- Drive wheel of a 0.15 kg floor toy, 200,000 a year; it carries a soft tyre.
- Axle: 2.0 mm steel with one flat 0.6 mm from its axis. The flat starts at a shoulder 5.9 mm from the toy's middle.
- Inboard, the gearbox's side stands at 5.6 mm.
- Outboard, another piece on the axle bears on the wheel at 10.6 mm, with a hub 3.8 mm across.
- Tyre: 20 mm outside, 4 mm wide, its bore 15.4 mm before stretching, with a groove 0.5 mm deep round the middle. Its outer side is to lie at 10.6 mm.
- Torque up to 18 mN·m at stall, in both directions. The tyre must not walk off in turns.

The tyre's 15.4 mm bore has to be stretched to grip, so the rim is 16 mm. A ridge 0.5 mm high fits the tyre's groove and stops it from walking off sideways. The mould parts through that ridge, where the tyre hides the line.

ABS is rigid enough to hold a press fit on the axle. The bore is 1.96 mm with a matching flat, so the flat carries the torque and the fit only holds the wheel in place. The bore's mouth has a lead-in, but its flat stays square, to stop firmly on the axle's shoulder.

The wheel is 4.7 mm wide. Its 4.6 mm hub runs the full width and gives the outboard piece a solid seat. Inboard, the hub stands 0.2 mm proud of the rim, so if the axle drifts, only the small hub rubs the gearbox. A 1.4 mm web joins it to a rim about 1.2 mm thick.

CAD program (CadQuery, mm):

```python
"""Wheel. Z points outboard along the axle, from the hub's inboard end at z = 0, which lies 5.9 mm from the toy's middle."""

import cadquery as cq

HUB_PRESS = 0.04
AXLE_D = 2
AXLE_FLAT = 0.6
LEAD_IN = 0.3
WHEEL_Y = (5.9, 10.6)
RIM_D = 16
TYRE_W = 4
RIM_RIDGE = 0.5


def turned(points):
    """A profile (r, z) turned about Z."""
    return cq.Workplane("XZ").polyline(points).close().revolve(360, (0, 0), (0, 1))


def lead_in(d):
    """The chamfer at the mouth of a bore that goes up from z = 0."""
    return turned([(0, -0.1), (d / 2 + LEAD_IN + 0.1, -0.1), (d / 2 - 0.1, LEAD_IN + 0.1), (0, LEAD_IN + 0.1)])


def flatted_bore():
    """Tight on the axle's end."""
    bore = cq.Workplane("XY").circle((AXLE_D - HUB_PRESS) / 2).extrude(10, both=True)
    return bore.union(lead_in(AXLE_D)).cut(
        cq.Workplane("XY", origin=(0, AXLE_FLAT, 0)).box(4, 2, 22, centered=(True, False, True))
    )  # the flat's end stays square


def rim_ridge(r, z):
    """The ridge round a rim of radius r, at this height."""
    return [(r, z - 0.9), (r + RIM_RIDGE, z - 0.3), (r + RIM_RIDGE, z + 0.3), (r, z + 0.9)]


width, r = WHEEL_Y[1] - WHEEL_Y[0], RIM_D / 2
wheel = turned([(0, 0), (2.3, 0), (2.3, 0.2), (r - 0.03, 0.2), *rim_ridge(r, width - TYRE_W / 2), (r - 0.03, width), (r - 1.2, width),
                (r - 1.3, 1.6), (2.4, 1.6), (2.3, width), (0, width)])

result = wheel.cut(flatted_bore())
```
